- Job: an upright in the front wall of a field robot's body. It carries the battery door on one side and the end of a fixed wall panel on the other.
- It stands on a sill and reaches the underside of a top bar 260 mm above. Both are welded steel, and the top bar is 20 mm wide.
- Door: about 1.6 kg and 467 mm wide. Its two hinge tails are welded to the post's outer face, 17 to 35 and 207 to 225 mm above the sill, within 9 mm of the door-side edge.
- Panel: two M4 screws enter the side face away from the door, 50 and 210 mm above the sill and 10 mm behind the outer face. They must survive repeated removal.
- Outdoors, with dust and showers.
- Ten a year.

The door decides little here. Its weight acts about 235 mm from the hinges, so the moment is 1.6 × 9.81 × 0.235 = 3.7 N·m. A 20 × 20 × 2 box section, with its rounded corners, has a section modulus of about 725 mm³ and sees some 5 MPa. The size follows from the top bar instead: at 20 mm the post sits flush under it and gives the hinge tails a flat face to weld to.

The post is S235 box section, sawn square to 260 mm and painted after welding. No tooling is needed for ten pieces.

The panel's M4 screws would find only 2 mm of thread in the wall. Two 6 mm holes with chamfered mouths therefore take rivet nuts, whose thread is longer and whose thin heads lie flush. They are drilled through one wall only, at 50 and 210 mm on the face's centre line. The door side has no holes, because the hinges are welded.

The model, in CadQuery:

```python
"""Hinge post."""

import cadquery as cq

LEAD_IN = 0.5
BAR_W, BAR_H, BAR_WALL = 20, 20, 2
POST_L = 260
POST_NUT_HOLE = 6  # for a rivet nut
PANEL_SCREWS = 160  # how far apart they are on a panel's flange

# A length of box section along z
bore = (
    cq.Workplane("XY")
    .rect(BAR_W - 2 * BAR_WALL, BAR_H - 2 * BAR_WALL)
    .extrude(POST_L)
    .edges("|Z")
    .fillet(1)
)
post = (
    cq.Workplane("XY")
    .rect(BAR_W, BAR_H)
    .extrude(POST_L)
    .edges("|Z")
    .fillet(BAR_WALL + 1)
    .cut(bore)
)

# In the wall where a panel starts, with chamfered mouths
result = (
    post.copyWorkplane(cq.Workplane("YZ", origin=(BAR_W / 2, 0, POST_L / 2)))
    .pushPoints([(0, -PANEL_SCREWS / 2), (0, PANEL_SCREWS / 2)])
    .cskHole(POST_NUT_HOLE, POST_NUT_HOLE + 2 * LEAD_IN, 90, depth=2 * BAR_WALL)
)
```
